We need a plate that hangs a wafer spindle and its turntable drive in the frame of a cleaning station, on rubber. Build rate: 20 a year, one each.

Take the spindle's axis and the plate's underside as datum. Four rubber mounts, 40 mm across with M8 threads in their tops, carry the underside at the corners of a 212 mm square. The motor housing's flange, 180 mm across and 12 mm thick, is drawn up against the underside by four M8 x 20 screws from below, on a 160 mm circle at 45°.

The spindle comes in from below and is up to 120 mm across. Its vacuum fitting, 15 mm wide, sticks out to 78 mm behind the axis and must pass too.

A gearmotor of 42 mm diameter hangs through the plate's level, 112.5 mm left of the axis. Its four posts stand on top, 85 and 120 mm left and 50 mm to front and rear, with M5 threads in their feet.

The load is about 35 kg (estimated) and 9.6 N m of motor torque. The air is damp, with traces of dilute chemicals.

One flat plate can do all of this, so it is laser-cut from 304 stainless, which stands the damp air without paint. The motor housing's M8 threads are then tapped and the posts' 5.5 mm holes drilled.

The thickness is 9.53 mm. The motor housing's screws reach 20 - 12 = 8 mm into it, one full diameter of thread, so no nuts are needed on top. The plate is 260 mm square: the mounts cover 212 + 40 = 252 mm.

The middle hole is 124 mm, which lets the 120 mm spindle through with 2 mm all round. A 24 mm slot runs from it to 88 mm behind the axis, so the spindle goes in with its vacuum fitting already on.

The gearmotor gets a notch 46 mm wide, open at the left edge, so it can be slid in from the side. That leaves 2 mm on each flank and 3.5 mm at the notch's floor.

The motor's torque is mild on the mounts, which stand 150 mm from the axis: 9.6/(4 x 0.15) = 16 N each.

The part in CadQuery (millimetres):

```python
"""Spindle plate."""

import cadquery as cq

PLATE_T = 9.53
FLANGE_D = 120
LANTERN_BOLTS = 160
MOUNT_PITCH = 212
SPINDLE_PLATE, FITTING_NOTCH = 260, (-12, 12, 0, 88)
GEAR_MODULE = 1.5
QUILL_TEETH = 70
DRIVE_TEETH = 80
GEAR_OFF = GEAR_MODULE * (QUILL_TEETH + DRIVE_TEETH) / 2  # the drive's axis lies left of the spindle's
GEAR_POSTS = [(x, y) for x in (-7.5, 27.5) for y in (-50, 50)]  # from the drive's axis
GEARMOTOR_NOTCH = (-SPINDLE_PLATE, -88, -23, 23)
CLEAR = {3: 3.4, 4: 4.5, 5: 5.5, 6: 6.6, 8: 9, 10: 11}  # clearance holes


def middle(span):
    return (span[0] + span[1]) / 2, (span[2] + span[3]) / 2


def extent(span):
    return span[1] - span[0], span[3] - span[2]


def area(span, radius):
    return (
        cq.Workplane("XY")
        .center(*middle(span))
        .rect(*extent(span))
        .extrude(PLATE_T)
        .edges("|Z")
        .fillet(radius)
    )


plate = (
    cq.Workplane("XY")
    .rect(SPINDLE_PLATE, SPINDLE_PLATE)
    .extrude(PLATE_T)
    .edges("|Z")
    .fillet(20)
    .faces(">Z")
    .workplane(origin=(0, 0, 0))
    .hole(FLANGE_D + 4)
    .cut(area(FITTING_NOTCH, 6))  # the spindle goes in from below with its vacuum hose on
    .cut(area(GEARMOTOR_NOTCH, 12))
    .pushPoints([(x - GEAR_OFF, y) for x, y in GEAR_POSTS])
    .hole(CLEAR[5])
    .rarray(MOUNT_PITCH, MOUNT_PITCH, 2, 2)
    .hole(CLEAR[8])
    .polarArray(LANTERN_BOLTS / 2, 45, 360, 4)
    .hole(8)
)

result = plate
```
